This panel closes one side of a loader's electrical cabinet against coolant mist, and carries the cabinet's inlets. The opening between a post and 50 mm square tubes is 670 mm wide and 585 high; the tubes above and below have M4 threads 220 mm either side of the middle, 25 mm behind the frame's outer face, with which the panel lies flush, and foam tape 3 mm thick seals the gap. Seen from outside, and from the middle of the opening's lower edge, a 92 mm fan (screws at ±41.25) and its 120 mm filter (screws at ±54.5) sit 265 right and 142 up; three sockets sit 280 right at 292, 402 and 512 up, and a stop button 280 left at 512, each held by two M4 screws 48 apart. It also needs an M4 earth stud; 120 a year.

The panel must be stiff enough for a stop button that people hit, and must press on its tape all round. A folded tray does both. It is 1.5 mm DC01, 666 × 581 mm, so a gap of 2 mm is left on every side and squeezes the 3 mm tape by a third. Folding alone would leave the tray open at its four corners: the bends stop 3 mm short of each, and the notch would let mist past the tape into the cabinet. So each corner is welded shut over the full 36 mm of the flanges before painting, and ground flush and square, so that the tape lies close round it. In the blank the top and bottom flanges run out to the corners past their bends, and the side ones end 0.5 mm short of them. That leaves a narrow seam to weld, and a small hole to fill where two bends meet.

All four edges fold back 36 mm. That puts the fixing holes 25 mm behind the face, with 11 mm of flange beyond them, and the screws stay inside the cabinet, out of the mist.

The laser cuts every opening in the flat blank: 88 mm for the air, 24 mm for each cable, and the clearance holes. So the many inlets cost no tooling. The earth stud has a 4 mm hole of its own.

The model, in build123d:

```python
"""Far skin, seen from outside with x to the right and z up.

The origin is the middle of the panel's lower edge, on its outer face: 2 mm above the opening's lower edge.
"""

from dataclasses import dataclass
from build123d import *

X, Y, Z = Vector(1, 0, 0), Vector(0, 1, 0), Vector(0, 0, 1)
CUT = Mode.SUBTRACT
PITCH = {3: 0.5, 4: 0.7, 5: 0.8, 6: 1, 8: 1.25, 10: 1.5, 20: 2.5}
CLEARANCE = {3: 3.4, 4: 4.5, 5: 5.5, 6: 6.6, 8: 9}
COUNTERBORE = {3: 6.5, 4: 8, 5: 10, 6: 11, 8: 14}
LARGEST_DRILL = 10
DRILL_POINT = 0.3
SHEET = 1.5
CABINET_W, CABINET_D = 880, 760
FRAME_Z, FRAME_TOP = 115, 800
TUBE = 50
POST_W = 160
LEG_L = FRAME_TOP - FRAME_Z
SIDE_RAIL_L = CABINET_W - POST_W - TUBE
LONG_RAIL_L = CABINET_D - 2 * TUBE
MID_Y = CABINET_D / 2
SIDE_X = POST_W + SIDE_RAIL_L / 2
SKIN_SCREWS = (-220, 220)
SKIN_SEAM, SKIN_FLANGE = 2, 36
SKIN_H, SIDE_SKIN_W, FRONT_SKIN_W = (gap - 2 * SKIN_SEAM for gap in (LEG_L - 2 * TUBE, SIDE_RAIL_L, LONG_RAIL_L))
DOOR_Z = 148
DOOR_OUT = 30
VENT_HOLE = 88
VENT_SCREW = 54.5
VENT_Z = 510
SMALL_BUSH = 24
FAN_AT = (265, 140)
FAN_T = 25
FAN_SCREW = 41.25
SKIN_UNITS_AT = ((280, 400), (280, 510), (280, 290), (-280, 510))  # inlet, two sockets and a stop button on the far skin
EARTH_STUDS = {"Near skin": (-210, 240), "Far skin": (210, 240), "Front skin": (300, 480), "Door": (-240, 520)}
PANEL_UNIT_SCREW = 24


@dataclass
class Holes:
    """Like holes, drilled from the face that looks along `way`."""

    at: list
    way: Vector
    d: float
    depth: float
    blind: bool = False
    pitch: float = 0
    thread: float = 0
    sink_d: float = 0
    sink: float = 0
    cone: float = 0
    fit: bool = False


def both(size):
    return (-size, size)


def grid(*axes):
    xs, ys, zs = (a if hasattr(a, "__iter__") else (a,) for a in axes)
    return [Vector(x, y, z) for x in xs for y in ys for z in zs]


def frame(at, z_dir, x_dir=None):
    return Plane(origin=at, x_dir=x_dir, z_dir=z_dir).location


def point(place, at=(0, 0, 0)):
    return (place * Pos(Vector(at))).position


def heading(place, way=Z):
    return point(place, way) - point(place)


def clear(at, way, m, depth, sink=0):
    """Clearance holes, with a counterbore `sink` deep."""
    return Holes(at, way, CLEARANCE[m], depth, sink_d=COUNTERBORE[m] if sink else 0, sink=sink)


def tapped(at, way, m, depth, pitch=None):
    return Holes(at, way, m, depth, pitch=pitch or PITCH[m], thread=depth)


def drill(table):
    """Cuts a table of holes into the part that is being built."""
    for h in table.values():
        r, root = h.d / 2, (h.d - h.pitch) / 2
        if h.sink:
            mouth = [(h.sink_d / 2, 0), (h.sink_d / 2, -h.sink), (r, -h.sink)]
        else:
            mouth = [(h.cone / 2, 0), (r, r - h.cone / 2)] if h.cone else [(r, 0)]
        end = [(r, -h.thread), (root, -h.thread), (root, -h.depth)] if 0 < h.thread < h.depth else [(r, -h.depth)]
        tip = DRILL_POINT * h.d if h.blind and not h.pitch and h.d <= LARGEST_DRILL else 0
        with Locations(*(frame(p, h.way) for p in h.at)):
            add(Solid.revolve(half_section([(0, 0), *mouth, *end, (0, -h.depth - tip)]), 360, Axis.Z), mode=CUT)


def block(xs, ys, zs, mode=Mode.ADD):
    with Locations((min(xs), min(ys), min(zs))):
        Box(*(abs(b - a) for a, b in (xs, ys, zs)), align=Align.MIN, mode=mode)


def polygon(points, plane=Plane.XY):
    return Face(Wire.make_polygon([plane.from_local_coords(p) for p in points]))


def half_section(points):
    """Points (radius, z), to revolve about z."""
    return polygon(points, Plane.XZ)


def carried(holes, places, onto, lift=0):
    """Where the holes of pieces at `places` come out on the piece at `onto`."""
    return [point(onto.inverse() * place, p - holes.way * (holes.depth - lift)) for place in places for p in holes.at]


def mating(holes, places, onto, grip):
    """Where screws that go into tapped holes enter a piece `grip` thick, which lies on them."""
    return carried(holes, places, onto, holes.depth + grip)


FAR_SKIN = Pos(SIDE_X, CABINET_D, FRAME_Z + TUBE + SKIN_SEAM) * Rot(Z=180)
DOOR = Pos(-DOOR_OUT, MID_Y, DOOR_Z) * Rot(Z=-90)
INLET, GUARD_SOCKET, LATHE_SOCKET, FRONT_STOP = SKIN_UNITS = [FAR_SKIN * frame((x, 0, z), -Y, X) for x, z in SKIN_UNITS_AT]
FAN_PLACE = FAR_SKIN * frame((FAN_AT[0], SHEET, FAN_AT[1]), Y, X)
VENTS = [sheet * frame((x, 0, z), -Y, X) for sheet, (x, z) in ((FAR_SKIN, FAN_AT), (DOOR, (0, VENT_Z)))]


def under(place, onto):
    """The spot on the piece at `onto` where the piece at `place` stands, and the way it stands up."""
    return [point(onto.inverse() * place)], heading(onto.inverse() * place)


PANEL_UNIT_HOLES = {"screws": tapped(grid(0, both(PANEL_UNIT_SCREW), 0), -Z, 4, 10)}
FAN_HOLES = {"screws": clear(grid(both(FAN_SCREW), both(FAN_SCREW), FAN_T), Z, 4, FAN_T)}
VENT_HOLES = {"screws": tapped(grid(both(VENT_SCREW), both(VENT_SCREW), 0), -Z, 4, 10)}


def tray(width, height, depth):
    """A panel that faces -y, with all four edges folded back, and its corners welded shut and ground flush."""
    # In the blank the top and bottom flanges run out to the corners, and the side ones end 0.5 short of them.
    block(both(width / 2), (0, depth), (0, height))
    block(both(width / 2 - SHEET), (SHEET, depth), (SHEET, height - SHEET), CUT)
    for k, radius in ((1, SHEET), (0, 2 * SHEET)):  # inside and outside of the bends
        fillet(edges().group_by(Axis.Y)[k], radius)


def vent_holes(vent, sheet):
    return {
        "air": Holes(*under(vent, sheet), VENT_HOLE, SHEET),
        "filter": clear(mating(VENT_HOLES["screws"], [vent], sheet, SHEET), Y, 4, SHEET),
    }


SKIN_HOLES = {
    "bottom": clear(grid(SKIN_SCREWS, TUBE / 2, SHEET), Z, 4, SHEET),
    "top": clear(grid(SKIN_SCREWS, TUBE / 2, SKIN_H - SHEET), -Z, 4, SHEET),
}
STUD_HOLES = {name: {"earth stud": Holes(grid(x, 0, z), -Y, 4, SHEET)} for name, (x, z) in EARTH_STUDS.items()}
FAR_SKIN_HOLES = {
    **SKIN_HOLES,
    **STUD_HOLES["Far skin"],
    **vent_holes(VENTS[0], FAR_SKIN),
    "units": clear(mating(PANEL_UNIT_HOLES["screws"], SKIN_UNITS, FAR_SKIN, SHEET), Y, 4, SHEET),
    "leads": Holes([Vector(x, 0, z) for x, z in SKIN_UNITS_AT], -Y, SMALL_BUSH, SHEET),
    "fan": clear(carried(FAN_HOLES["screws"], [FAN_PLACE], FAR_SKIN, -SHEET), -Y, 4, SHEET),
}

with BuildPart() as skin:
    tray(SIDE_SKIN_W, SKIN_H, SKIN_FLANGE)
    drill(FAR_SKIN_HOLES)

result = skin.part
```
